A conduit bows over the elbow of a robot arm and needs a support standing off the arm's side.

The datum is the machined face on the aluminium arm housing, midway between two M12 tapped holes. They lie 44 mm apart across the conduit's plane and are threaded 23 mm deep. The face measures about 113 mm that way and 37 mm the other. The conduit's clamp has a foot 104 mm across by 25 mm along the conduit, held by two M8 screws 86 mm apart that reach 10 mm into the support. The middle of that foot lies 263 mm above the face and 4 mm forward, and its seat is tilted forward by 60°.

Conduit and cables pull with about 60 N in any direction as the arm moves. Keep it light, since it rides on the forearm. It stands in blown rain. One a machine, 40 a year.

With 60 N at the top, the bending at the foot is under 20 N m, so stiffness comes easily and weight counts. I saw the post from 40 mm 6061-T6 plate, 104 mm wide to match the clamp's foot, then mill, drill and paint it.

One saw cut at 60° makes the seat. The post is 305 mm high at the back and 235 mm at the front, and the sloping face is 80 mm long. The M8 holes run down into the post at that slant, and 40 mm leaves about 5 mm of metal behind them.

The two M12 screws can't start from the slope. Their heads sit in 20 mm counterbores whose floors are 180 mm above the foot, so 200 mm screws reach 20 mm into the housing. The counterbores are made from the square end, before the slope is sawn, because a 20 mm tool would skid on it.

Left at its full section, the post would weigh 2.7 kg, far more than 60 N calls for. So its lowest 170 mm are milled down to 68 mm wide and 24 mm thick, centred on the M12 holes. That leaves 5 mm of metal round them and brings the post to 1.6 kg, and 20 N m stresses its foot by only about 3 MPa. A 40 mm foot would also overhang the housing's face by nearly 2 mm a side, and the milled foot lies wholly on it.

The part in CadQuery (millimetres):

```python
"""Clamp post."""

import math
import cadquery as cq

PITCH = 1.25  # M8
CLEAR = 13.5  # M12
CLAMP_FOOT = 104
CLAMP_SCREWS = [(0, y) for y in (-43, 43)]
POST_W, POST_H, POST_SINK, POST_SLANT, POST_SCREWS = 40, 270, 90, 60, [(0, y) for y in (-22, 22)]
SLANT = math.radians(POST_SLANT)
POST_CLAMP = cq.Plane(
    origin=(8 * math.cos(SLANT), 0, POST_H - 8 * math.sin(SLANT)),
    xDir=(math.cos(SLANT), 0, -math.sin(SLANT)),
    normal=(math.sin(SLANT), 0, math.cos(SLANT)),
)
POST_FOOT, POST_FOOT_H = (24, 68), 170  # milled down to this section, up to this height, to save weight

# Post with its slanted clamp face
rise = POST_W / 2 * math.tan(SLANT)
foot = cq.Workplane("XY").rect(*POST_FOOT).extrude(POST_FOOT_H)
head = (
    cq.Workplane("XZ")
    .polyline([
        (-POST_W / 2, POST_FOOT_H),
        (POST_W / 2, POST_FOOT_H),
        (POST_W / 2, POST_H - rise),
        (-POST_W / 2, POST_H + rise),
    ])
    .close()
    .extrude(CLAMP_FOOT / 2, both=True)
)

# Sunk post screws
screw_holes = cq.Workplane("XY").pushPoints(POST_SCREWS).circle(CLEAR / 2).extrude(POST_H - POST_SINK)
screw_heads = (
    cq.Workplane("XY", origin=(0, 0, POST_H - POST_SINK))
    .pushPoints(POST_SCREWS)
    .circle(20 / 2)
    .extrude(POST_SINK + POST_W)
)

# Tapped clamp holes, with their drill points
d, depth = 8, 16
drill, drill_depth = d - PITCH, depth + 3 * PITCH
tapped_hole = (
    cq.Workplane("XZ")
    .polyline([
        (0, -drill_depth - 0.3 * drill),
        (drill / 2, -drill_depth),
        (drill / 2, -depth),
        (d / 2, -depth),
        (d / 2, 0.5),
        (0, 0.5),
    ])
    .close()
    .revolve(360, (0, 0, 0), (0, 1, 0))
    .val()
)
clamp_holes = (
    cq.Workplane(POST_CLAMP)
    .pushPoints(CLAMP_SCREWS)
    .eachpoint(lambda place: tapped_hole.moved(place), useLocalCoordinates=True, combine=True)
)

result = foot.union(head).cut(screw_holes).cut(screw_heads).cut(clamp_holes)
```
